This is the fixed body of a 100:1 strain wave reducer, and also its internal gear. Heights run from the flange's motor face, positive toward the motor.

- Motor plate: 67 H7 recess 3 deep, 2 mm O-ring cord, eight M5 screws on a 96 circle.
- Fixed link: 86 H7 bore behind the flange, eight M5 screws on the same circle, halfway between the others.
- Flexible cup of 200 teeth, tooth faces from -7.5 to +2.5, 63.84 over tips from the mouth to +1, then coned to 63.56 at the inner end. It moves 0.3 out and in at the mouth, 0.2 at the inner end, and enters from behind. Its wall is 61.9 across.
- Bearing race, 85 across, against the rear face at -28: 70 bore recess 1.8 deep, sixteen M3 screws on a 79 circle entering 6, and a 70 x 1.5 O-ring.
- Torque 289 Nm at worst.
- Ring and cup within 0.01 of centre.
- 3,000 a year.

The ring needs 202 teeth, two more than the cup, for 100:1. I cut them directly in the body, since only 1.2 mm lies between their roots and the 67 spigot, too little for an insert.

Ductile iron is cast near shape and turned all over; steel bar would mostly become chips. Behind the teeth the bore opens through a cone to 67, so a broach passes straight through and the cone leads the cup in. The flanks are straight at 23°, with R0.5 crowns that fall away from the path of the entering cup teeth.

The flange is 107 across, which holds the M5 heads, and 10 thick. Clearance holes and threads alternate on the 96 circle. The rear pilot is ground true to the teeth at 69.99, so the race centres the gear. The face groove is 1.5 deep and squeezes the 2 mm cord by a quarter.

CAD program (CadQuery, mm):

```python
"""Circular spline."""

from math import asin, cos, degrees, pi, radians, sin, tan
import cadquery as cq

EDGE = 0.3  # broken edges and small lead-ins
LEAD_IN = 0.5
BLEND_R = 0.4  # in turned and ground corners
PILOT_PLAY = 0.01  # off each of the two ground pilots between cup and ring teeth: 0.01 off centre in all
RING_TEETH = 202
RING_TIP_D = 63.52  # the teeth engage 0.36 at height -2.2, where the cup moves out 0.25
RING_LEAN = 23  # of the straight flanks
RING_CROWN_D = 63.96  # from here to its tip each flank is an arc
RING_CROWN_R = 0.5  # the crowns fall away from the path of the cup's tips, so loaded teeth enter clear
RING_GAP_W = 0.37  # where the crowns begin; the straight flanks set the backlash
RING_ROOT_R = 0.09
FLANGE_D = 107
FLANGE_T = 10
FLANGE_PCD = 96
FLANGE_HOLES = 8  # of each kind
FLANGE_HOLE_D = 5.5  # ISO 273 clearance for M5
FLANGE_THREAD = 5
FLANGE_SINK = 0.2  # at the mouth of every hole
SPIGOT_D = 67  # h7, for the motor plate's 67 H7 recess
SPIGOT_H = 2.5
FACE_GROOVE = (77.6, 83, 1.5)  # inside, outside, depth: for the motor plate's 2 mm O-ring cord
BAND_D = 86  # h7, for the link's 86 H7 bore
BAND_Z = -15
BAND_LEAD = 1
BARREL_D = 85
HOUSING_Z = -28
CAVITY_D = 67
CAVITY_Z = -FLANGE_T - (CAVITY_D - RING_TIP_D) / 2  # a cone leads the cup into the teeth
PILOT_D = 70
PILOT_H = 1.5
HOUSING_GROOVE = (PILOT_D + 0.2, 74.4, 1.15)
REAR_PCD = 79
REAR_THREAD = 3
HOUSING_SCREWS = 16
HOUSING_TAP = (8.5, 10)  # depth of the tap's tip and of drilling; the screws enter 6
TAP_DRILL = {3: 2.5, 5: 4.2, 6: 5, 8: 6.8}
DRILL_POINT = 118


def polar(r, angle):
    return r * cos(radians(angle)), r * sin(radians(angle))


def corners(first, *others):
    """Selects the corners of a half section that lie at these (radius, height)."""
    selector = cq.selectors.NearestToPointSelector((*first, 0))
    for p in others:
        selector = selector + cq.selectors.NearestToPointSelector((*p, 0))
    return selector


def across(angle, d, width):
    """The two ends of a width that lies on diameter d about this angle, anticlockwise."""
    return [polar(d / 2, angle + way * degrees(width / d)) for way in (-1, 1)]


def ring_gap(angle, steps):
    """One gap of the ring as three runs of points, anticlockwise: crown, root, crown. Straight flanks join them."""
    lean = radians(RING_LEAN)
    at_tip = asin(sin(lean) + (RING_CROWN_D - RING_TIP_D) / 2 / RING_CROWN_R)
    root_d = RING_CROWN_D + (RING_GAP_W - 2 * RING_ROOT_R * cos(lean)) / tan(lean)
    crown = [across(angle, RING_CROWN_D - 2 * RING_CROWN_R * (sin(t) - sin(lean)), RING_GAP_W + 2 * RING_CROWN_R * (cos(lean) - cos(t)))
             for t in (at_tip + (lean - at_tip) * k / steps for k in range(steps + 1))]
    root = [across(angle, root_d + 2 * RING_ROOT_R * (sin(t) - sin(lean)), 2 * RING_ROOT_R * cos(t))[0]
            for t in (lean + (pi - 2 * lean) * k / steps for k in range(steps + 1))]
    near, far = zip(*crown)
    return near, root, far[::-1]


def ring_teeth(steps):
    """The arcs of the toothed bore, each as steps + 1 points; one gap lies on +X."""
    return [arc for k in range(RING_TEETH) for arc in ring_gap(360 * k / RING_TEETH, steps)]


def o_ring_groove(groove, face_z, way):
    """The room of a face groove, sunk from face_z along way."""
    inside, outside, depth = groove
    return (cq.Workplane("XY", origin=(0, 0, face_z))
            .circle(outside / 2).circle(inside / 2).extrude(way * depth))


def blind_hole(d, drill_d, depths, face_z, way):
    """The room of a tapped or reamed hole, with the drilled length and the drill's point under it."""
    full, drilled = depths
    point = drill_d / 2 / tan(radians(DRILL_POINT / 2))
    section = [(0, 0), (d / 2, 0), (d / 2, full), (drill_d / 2, full), (drill_d / 2, drilled), (0, drilled + point)]
    return (cq.Workplane("XZ")
            .polyline([(r, face_z + way * depth) for r, depth in section[::way]]).close()
            .revolve(360, (0, 0, 0), (0, 1, 0)))


pilot_r = (PILOT_D - PILOT_PLAY) / 2
bore_r = RING_TIP_D / 2 - 0.1
arcs = [[cq.Vector(*p) for p in arc] for arc in ring_teeth(2)]
outline = []
for arc, following in zip(arcs, arcs[1:] + arcs[:1]):
    outline += [cq.Edge.makeThreePointArc(*arc), cq.Edge.makeLine(arc[-1], following[0])]
teeth = cq.Solid.extrudeLinear(cq.Wire.assembleEdges(outline), [], cq.Vector(0, 0, -2 * BAND_Z))
teeth = teeth.moved(cq.Location(cq.Vector(0, 0, BAND_Z)))
thread = blind_hole(REAR_THREAD, TAP_DRILL[REAR_THREAD], HOUSING_TAP, HOUSING_Z, 1).val()

points = [(CAVITY_D / 2, HOUSING_Z - PILOT_H), (pilot_r, HOUSING_Z - PILOT_H), (pilot_r, HOUSING_Z),
          (BARREL_D / 2, HOUSING_Z), (BARREL_D / 2, BAND_Z), (BAND_D / 2, BAND_Z + BAND_LEAD),
          (BAND_D / 2, -FLANGE_T), (FLANGE_D / 2, -FLANGE_T), (FLANGE_D / 2, 0), (SPIGOT_D / 2, 0),
          (SPIGOT_D / 2, SPIGOT_H), (bore_r, SPIGOT_H), (bore_r, CAVITY_Z + CAVITY_D / 2 - bore_r),
          (CAVITY_D / 2, CAVITY_Z)]
section = (
    cq.Sketch()
    .polygon(points + points[:1])
    .vertices(corners((FLANGE_D / 2, 0), (FLANGE_D / 2, -FLANGE_T)))
    .chamfer(LEAD_IN)
    .reset()
    .vertices(corners((SPIGOT_D / 2, SPIGOT_H), (BARREL_D / 2, HOUSING_Z),
                      (pilot_r, HOUSING_Z - PILOT_H), (CAVITY_D / 2, HOUSING_Z - PILOT_H)))
    .chamfer(EDGE)
    .reset()
    .vertices(corners((bore_r, SPIGOT_H)))
    .chamfer(RING_TIP_D / 2 - bore_r + EDGE)  # the ends of the teeth
    .reset()
    .vertices(corners((BAND_D / 2, -FLANGE_T), (SPIGOT_D / 2, 0)))
    .fillet(BLEND_R)
    .reset()
)

housing = (
    cq.Workplane("XZ")
    .placeSketch(section)
    .revolve(360, (0, 0, 0), (0, 1, 0))
    .cut(o_ring_groove(FACE_GROOVE, 0, -1))
    .cut(o_ring_groove(HOUSING_GROOVE, HOUSING_Z, 1))
)
for d, angle in ((FLANGE_THREAD, 0), (FLANGE_HOLE_D, 180 / FLANGE_HOLES)):
    housing = (
        housing.copyWorkplane(cq.Workplane("XY"))
        .polarArray(FLANGE_PCD / 2, angle, 360, FLANGE_HOLES)
        .cskHole(d, d + 2 * FLANGE_SINK, 90)
    )
housing = (
    housing.copyWorkplane(cq.Workplane("XY"))
    .polarArray(REAR_PCD / 2, 0, 360, HOUSING_SCREWS)
    .cutEach(lambda loc: thread.moved(loc))
    .cut(cq.Workplane(obj=teeth))
)

result = housing
```
